This part joins a 4.4 kW servo motor to a robot arm and carries its front bearing. Datum: mounting face, z toward the motor; angles about the shaft.

- Arm: pilot 114.3 h7, 4 high; four 13.5 holes on a 200 circle at 45°; pocket 200 square. The motor must come off its pilot without levering.
- Oil seal 52 outside, z -3 to 4.
- Bearing 80 outside, z 10 to 28. A steel plate, 105 across, clamps it from behind; its four M5 threads lie on a 92 circle at 45°, and the screws come from the arm's side, each with a copper sealing washer, 9 across and 1 thick, under its head.
- Motor frame from z 22: spigot 169.6 across and 4.5 long, with an O-ring. Four M10 cap screws on a 185 circle, at 30° and every 90°, enter it from the arm's side.
- Winding from z 20.5, between radii 53 and 76.

The bearing brings 2,160 N across and up to 690 N along; torque is 71 N m. Reducer oil in front, 100 °C. 6,000 a year.

Seats on both sides, cored hollows and 6,000 a year point to an A380 pressure die casting, turned from both sides where it locates something.

The M10 heads are 10 high and mustn't touch the arm, so each sits in a notch 11 deep. The notches open to the outside and have 3° of draft.

Behind the face the casting is dished to a 4.5 floor. Eight webs, up to z 15, tie the bearing hub to the rim and stay clear of the winding. Pockets 14.5 deep core out the corners of the 18 thick plate.

Aluminium grows away from a steel bearing when hot, so the clamp has to hold it. The hub's face stops at z 27.85, which leaves the bearing 0.15 proud for the plate to grip. The clamp screws' heads sink into counterbores in the pilot. Their holes lead from the oil into the motor, so each counterbore has a flat, machined floor for the copper washer. It is 8 deep: washer and head take 6, and the head stays 2 below the pilot's face.

An M8 tapped hole beside each mounting hole jacks the motor off the arm.

The part in FreeCAD (millimetres):

```python
"""Front flange."""

import math
import FreeCAD as App
import Part
from FreeCAD import Vector

DRAFT, CORE_DRAFT, STOCK = 1.0, 2.0, 0.5
LEAD_IN = 0.5
QUARTERS = (0, 90, 180, 270)
SIDE, CORNER_R, PLATE_T = 180, 33, 18
FLANGE_SIDE = SIDE + 0.6  # at the parting, so that its draft runs out level with the frame
PILOT_D, PILOT_H = 114.28, 4
MOUNT_PCD, MOUNT_D = 200, 13.5
JACK_XY, JACK_M = (61.5, 81.5), 8
NOTCH_W, NOTCH_DEPTH, NOTCH_DRAFT = 18.4, 11, 3  # the die's halves shut on each other along the notch's flanks
DISH_R, DISH_FLOOR, HUB_R, WEB_T, WEB_H = 83.5, 4.5, 45, 4, 15
POCKET_R, POCKET_FLOOR, HUB_FLOOR, PILOT_BOSS = (30.5, 53.5), 3.7, 7, 13.6  # pockets in the pilot
CORNER_FLOOR, CORNER_PIN, CORNER_PIN_D = 14.5, (70.3, 82.6), 4
CORNER_POCKETS = [[(20, 87), (20, 84), (41, 76.5), (60, 63), (60, 72.5), (54, 77), (54, 87)], [(63, 60), (69.5, 52), (75, 59)],
                  [(78, 58.5), (87, 58.5), (83, 72)], [(84, 20), (87, 20), (87, 34), (79.5, 34)]]  # in the mounting face
SEAL_SIZE, SEAL_AT = (38, 52, 7), -3  # oil seal: shaft, bore, width
FRONT_BEARING, FRONT_BEARING_AT = (40, 80, 18), 10  # 6208
CLAMP_AT = FRONT_BEARING_AT + FRONT_BEARING[2]
HUB_FACE = CLAMP_AT - 0.15  # the bearing stands proud, so that the plate grips it
CLAMP_PCD = 92
CLAMP_FLOOR = 4
CLAMP_HOLE, CLAMP_HEAD_HOLE, CLAMP_CORE = 5.5, 9.5, (5, 4)
FRAME_AT = 22
BARREL_R = 87
RIB_FROM = 36.5
RIB_TO = 55
TIE_PCD = 185
TIE_HOLE = 11
FRONT_TIES = [30 + a for a in QUARTERS]
SPIGOT_D = 169.6
RECESS_L = 4.8


def polar(radius, angle):
    return radius * math.cos(math.radians(angle)), radius * math.sin(math.radians(angle))


def turned(point, angle):
    c, s = polar(1, angle)
    return point[0] * c - point[1] * s, point[0] * s + point[1] * c


def pinwheel(point):
    return [turned(point, a) for a in QUARTERS]


def slope(length, angle=DRAFT):
    return length * math.tan(math.radians(angle))


def outline(points):
    """The corners of a polygon, as (centre, radius, start angle, sweep); a third number rounds that corner."""
    corners = []
    for i, (x, y, *rounding) in enumerate(points):
        before, after = points[i - 1], points[(i + 1) % len(points)]
        heading = math.degrees(math.atan2(y - before[1], x - before[0]))
        sweep = (math.degrees(math.atan2(after[1] - y, after[0] - x)) - heading + 180) % 360 - 180
        start = heading - math.copysign(90, sweep)
        radius = rounding[0] if rounding else 0
        dx, dy = polar(radius / math.cos(math.radians(sweep / 2)), start + sweep / 2)
        corners.append(((x - dx, y - dy), radius, start, sweep))
    return corners


def spun(corners, angle):
    return [(turned(centre, angle), radius, start + angle, sweep) for centre, radius, start, sweep in corners]


def mirrored(corners):
    """The corners mirrored about the line x = y, still counterclockwise."""
    return [((y, x), radius, 90 - start - sweep, sweep) for (x, y), radius, start, sweep in reversed(corners)]


def loop(corners, inset=0):
    """A closed wire round the corners, moved inward by the inset."""
    runs = []
    for (x, y), radius, start, sweep in corners:
        reach = radius - math.copysign(inset, sweep)
        if radius:
            spots = [polar(reach, start + sweep * f) for f in (0, 0.5, 1)]
        else:
            spots = [polar(reach / math.cos(math.radians(sweep / 2)), start + sweep / 2)]
        runs.append([Vector(x + dx, y + dy, 0) for dx, dy in spots])
    edges = []
    for run, after in zip(runs, runs[1:] + runs[:1]):
        if len(run) == 3:
            edges.append(Part.Arc(*run).toShape())
        if run[-1].distanceToPoint(after[0]) > 1e-6:
            edges.append(Part.makeLine(run[-1], after[0]))
    return Part.Wire(edges)


def drafted(corners, z, height, draft):
    """A prism from z upward that narrows by its draft."""
    bottom, top = loop(corners), loop(corners, slope(height, draft))
    bottom.translate(Vector(0, 0, z))
    top.translate(Vector(0, 0, z + height))
    return Part.makeLoft([bottom, top], True, True)


def drafted_pin(place, radius, z, height, draft):
    return Part.makeCone(radius, radius - slope(height, draft), height, Vector(*place, z))


def revolved(points):
    """Half a section, as (radius, z), revolved about z."""
    section = Part.Face(loop(outline(points)))
    section.rotate(Vector(0, 0, 0), Vector(1, 0, 0), 90)
    return section.revolve(Vector(0, 0, 0), Vector(0, 0, 1), 360)


def core_pin(d, depth, draft=CORE_DRAFT):
    """A drafted, round-nosed core pin from z = 0 upward."""
    return revolved([(0, 0), (d / 2, 0), (d / 2 - slope(depth, draft), depth, 1), (0, depth)])


def rib_outline(reach=SIDE / 2):
    """The barrel with two ribs on each side."""
    r = 1.5
    inner = math.degrees(math.asin((RIB_FROM - r) / (BARREL_R + r)))
    outer = math.degrees(math.asin((RIB_TO + r) / (BARREL_R + r)))
    rib = [(polar(BARREL_R + r, inner), r, 180 + inner, -90 - inner),
           ((reach, RIB_FROM), 0, -90, 90),
           ((reach, RIB_TO), 0, 0, 90),
           (polar(BARREL_R + r, outer), r, 270, outer - 90)]
    quarter = [*rib, ((0, 0), BARREL_R, outer, 90 - 2 * outer), *mirrored(rib), ((0, 0), BARREL_R, 90 - inner, 2 * inner)]
    return [corner for a in QUARTERS for corner in spun(quarter, a)]


def pilot_pocket():
    """One pocket in the pilot, between a web along x and a web along y."""
    r, boss_r, boss_at = 1.5, PILOT_BOSS / 2, CLAMP_PCD / 2
    web = WEB_T / 2 + r
    a = math.degrees(math.asin(web / (POCKET_R[0] + r)))
    b = math.degrees(math.asin(web / (boss_r + r)))
    c = math.degrees(math.asin((boss_r + r) / (POCKET_R[1] - r)))
    half = [(polar(POCKET_R[0] + r, a), r, 180 + a, 90 - a),
            ((boss_at - polar(boss_r + r, b)[0], web), r, 270, 90 - b),
            ((boss_at, 0), boss_r, 180 - b, b - 90),
            (polar(POCKET_R[1] - r, c), r, 270, 90 + c)]
    return [*half, ((0, 0), POCKET_R[1], c, 90 - 2 * c), *mirrored(half), ((0, 0), POCKET_R[0], 90 - a, 2 * a - 90)]


MOUNT_HOLES = [polar(MOUNT_PCD / 2, 45 + a) for a in QUARTERS]
CLAMP_SCREWS = [polar(CLAMP_PCD / 2, 45 + a) for a in QUARTERS]
FLANGE_SHUT_OFF = SEAL_AT + SEAL_SIZE[2] + 1  # where the two die halves meet in the middle


def flange_notches():
    """Room for the heads of the front frame screws."""
    x, y = polar(TIE_PCD / 2, FRONT_TIES[0])
    slot = [((x + 20, y), NOTCH_W / 2, -90, 180), ((x, y), NOTCH_W / 2, 90, 180)]
    return [drafted(spun(slot, a), -STOCK, NOTCH_DEPTH + STOCK, NOTCH_DRAFT) for a in QUARTERS]


def flange_pockets():
    """They core out the corners from the front, and leave a wall round the dish and round each hole."""
    pockets = []
    for points in CORNER_POCKETS:
        corners = outline([(*p, 1.2) for p in points])
        pockets += [drafted(spun(corners, a), -STOCK, CORNER_FLOOR + STOCK, CORE_DRAFT) for a in QUARTERS]
    pin = core_pin(CORNER_PIN_D, 12)
    return pockets + [pin.translated(Vector(x, y, -STOCK)) for x, y in pinwheel(CORNER_PIN)]


def flange_front_pins():
    """The front halves of the cored holes for the clamp screws."""
    head_r, floor = CLAMP_HEAD_HOLE / 2 - STOCK, CLAMP_FLOOR - STOCK
    pin = revolved([(0, -PILOT_H - STOCK), (head_r, -PILOT_H - STOCK), (head_r - 0.3, floor, 0.8), (CLAMP_CORE[0] / 2, floor), (CLAMP_CORE[1] / 2, WEB_H), (0, WEB_H)])
    return [pin.translated(Vector(x, y, 0)) for x, y in CLAMP_SCREWS]


def flange_casting():
    top, hub_top, seat_r = FRAME_AT + STOCK, HUB_FACE + STOCK, FRONT_BEARING[1] / 2 - STOCK
    half = FLANGE_SIDE / 2
    plan = outline([(-half, -half, CORNER_R), (half, -half, CORNER_R), (half, half, CORNER_R), (-half, half, CORNER_R)])
    casting = Part.makeBox(2 * SIDE, 2 * SIDE, PLATE_T + STOCK, Vector(-SIDE, -SIDE, -STOCK))
    # Collar and rib stubs that meet the frame
    casting = casting.fuse(drafted(rib_outline(SIDE / 2 + 8), PLATE_T, top - PLATE_T, DRAFT)).removeSplitter()
    foot = [e for e in casting.Edges if abs(e.CenterOfMass.z - PLATE_T) < 0.01 and math.hypot(e.CenterOfMass.x, e.CenterOfMass.y) < 150]
    casting = casting.makeFillet(2, foot)
    casting = casting.common(drafted(plan, -STOCK, top + STOCK, DRAFT)).removeSplitter()
    rim = [e for e in casting.Edges if abs(e.CenterOfMass.z - PLATE_T) < 0.01 and math.hypot(e.CenterOfMass.x, e.CenterOfMass.y) > 108]
    casting = casting.makeFillet(1, rim)
    # Dish with the frame's recess, bearing hub, webs and screw bosses
    recess_r, recess_z = SPIGOT_D / 2 - STOCK, FRAME_AT - RECESS_L + STOCK
    casting = casting.cut(revolved([(0, HUB_FLOOR), (HUB_R + 5, HUB_FLOOR), (HUB_R + 13, DISH_FLOOR), (DISH_R - 0.5, DISH_FLOOR, 1.5), (DISH_R, recess_z), (recess_r - 0.2, recess_z), (recess_r, top), (0, top)]))
    web_z, web_h = DISH_FLOOR - 1, WEB_H - DISH_FLOOR + 1
    bosses = [drafted_pin(polar(TIE_PCD / 2 - 2, a), NOTCH_W / 2 + 1, web_z, web_h, CORE_DRAFT) for a in FRONT_TIES]
    casting = casting.fuse(bosses).removeSplitter()
    casting = casting.fuse(revolved([(0, 0), (HUB_R + 4, 0), (HUB_R + 4, HUB_FLOOR), (HUB_R + 0.6, HUB_FLOOR, 1.5), (HUB_R, hub_top), (0, hub_top)])).removeSplitter()
    web_w = (WEB_T + 0.6) / 2
    web = outline([(HUB_R - 1, -web_w), (DISH_R + 1, -web_w), (DISH_R + 1, web_w), (HUB_R - 1, web_w)])
    casting = casting.fuse([drafted(spun(web, 15 + 45 * i), web_z, web_h, CORE_DRAFT) for i in range(8)]).removeSplitter()
    casting = casting.fuse([drafted_pin(p, 6.3, web_z, hub_top - web_z, CORE_DRAFT) for p in CLAMP_SCREWS]).removeSplitter()
    # Pilot and its pockets
    pilot_r = PILOT_D / 2 + STOCK + 0.2
    pilot = Part.makeCone(pilot_r - slope(PILOT_H, CORE_DRAFT), pilot_r, PILOT_H, Vector(0, 0, -PILOT_H - STOCK))
    casting = casting.fuse(pilot).removeSplitter()
    pocket = pilot_pocket()
    casting = casting.cut([drafted(spun(pocket, 45 + a), -PILOT_H - STOCK, PILOT_H + STOCK + POCKET_FLOOR, 2 * CORE_DRAFT) for a in QUARTERS])
    # Cored seats for the oil seal and the bearing
    seal_r, seal_end = SEAL_SIZE[1] / 2 - STOCK, SEAL_AT + SEAL_SIZE[2] - STOCK
    casting = casting.cut(revolved([(0, -PILOT_H - STOCK), (seal_r, -PILOT_H - STOCK), (seal_r - 0.4, seal_end, 0.8), (23, seal_end), (22.9, FLANGE_SHUT_OFF), (23, HUB_FLOOR),
                                    (35.3, HUB_FLOOR, 1), (35.5, FRONT_BEARING_AT + STOCK), (seat_r - 0.5, FRONT_BEARING_AT + STOCK, 0.8), (seat_r + 0.15, hub_top), (0, hub_top)]))
    for tools in (flange_notches(), flange_pockets(), flange_front_pins()):
        casting = casting.cut(tools)
    # Cored holes, all drawn toward the rear
    for places, d, start, end in (([polar(TIE_PCD / 2, a) for a in FRONT_TIES], TIE_HOLE, NOTCH_DEPTH, top), (MOUNT_HOLES, MOUNT_D - 1.6, -STOCK, PLATE_T),
                                  (pinwheel(JACK_XY), JACK_M - 2.7, -STOCK, PLATE_T), (CLAMP_SCREWS, CLAMP_CORE[1], WEB_H, hub_top)):
        casting = casting.cut([drafted_pin(p, d / 2, start, end - start, -1.5 * DRAFT) for p in places])
    return casting.removeSplitter()


FLANGE_FRONT = [(PILOT_D / 2 - LEAD_IN, -PILOT_H), (PILOT_D / 2, -PILOT_H + LEAD_IN), (PILOT_D / 2, 0)]
SEAL_SEAT = [(SEAL_SIZE[1] / 2 + LEAD_IN, -PILOT_H), (SEAL_SIZE[1] / 2, SEAL_AT), (SEAL_SIZE[1] / 2, SEAL_AT + SEAL_SIZE[2])]
BEARING_SEAT = [(FRONT_BEARING[1] / 2 + LEAD_IN, HUB_FACE), (FRONT_BEARING[1] / 2, HUB_FACE - LEAD_IN), (FRONT_BEARING[1] / 2, FRONT_BEARING_AT)]
FLANGE_RECESS = [(SPIGOT_D / 2 + LEAD_IN, FRAME_AT), (SPIGOT_D / 2, FRAME_AT - 1), (SPIGOT_D / 2, FRAME_AT - RECESS_L)]

flange = flange_casting()
# Turned: mounting face, pilot, seal seat, bearing seat, recess
flange = flange.cut(revolved([(0, -9), (0, SEAL_SEAT[-1][1]), *SEAL_SEAT[::-1], *FLANGE_FRONT, (SIDE, 0), (SIDE, -9)]))
flange = flange.cut(revolved([(0, 40), (0, FRONT_BEARING_AT), *BEARING_SEAT[::-1], (60, HUB_FACE), (60, FRAME_AT - RECESS_L), *FLANGE_RECESS[::-1], (SIDE, FRAME_AT), (SIDE, 40)]))
flange = flange.cut([Part.makeCylinder(MOUNT_D / 2, 60, Vector(x, y, -20)) for x, y in MOUNT_HOLES])
flange = flange.cut([Part.makeCylinder(JACK_M / 2, 60, Vector(x, y, -20)) for x, y in pinwheel(JACK_XY)])
flange = flange.cut([Part.makeCylinder(CLAMP_HOLE / 2, 60, Vector(x, y, -20)) for x, y in CLAMP_SCREWS])
flange = flange.cut([Part.makeCylinder(CLAMP_HEAD_HOLE / 2, PILOT_H + CLAMP_FLOOR, Vector(x, y, -PILOT_H)) for x, y in CLAMP_SCREWS])

result = flange.removeSplitter()
Part.show(result)
```
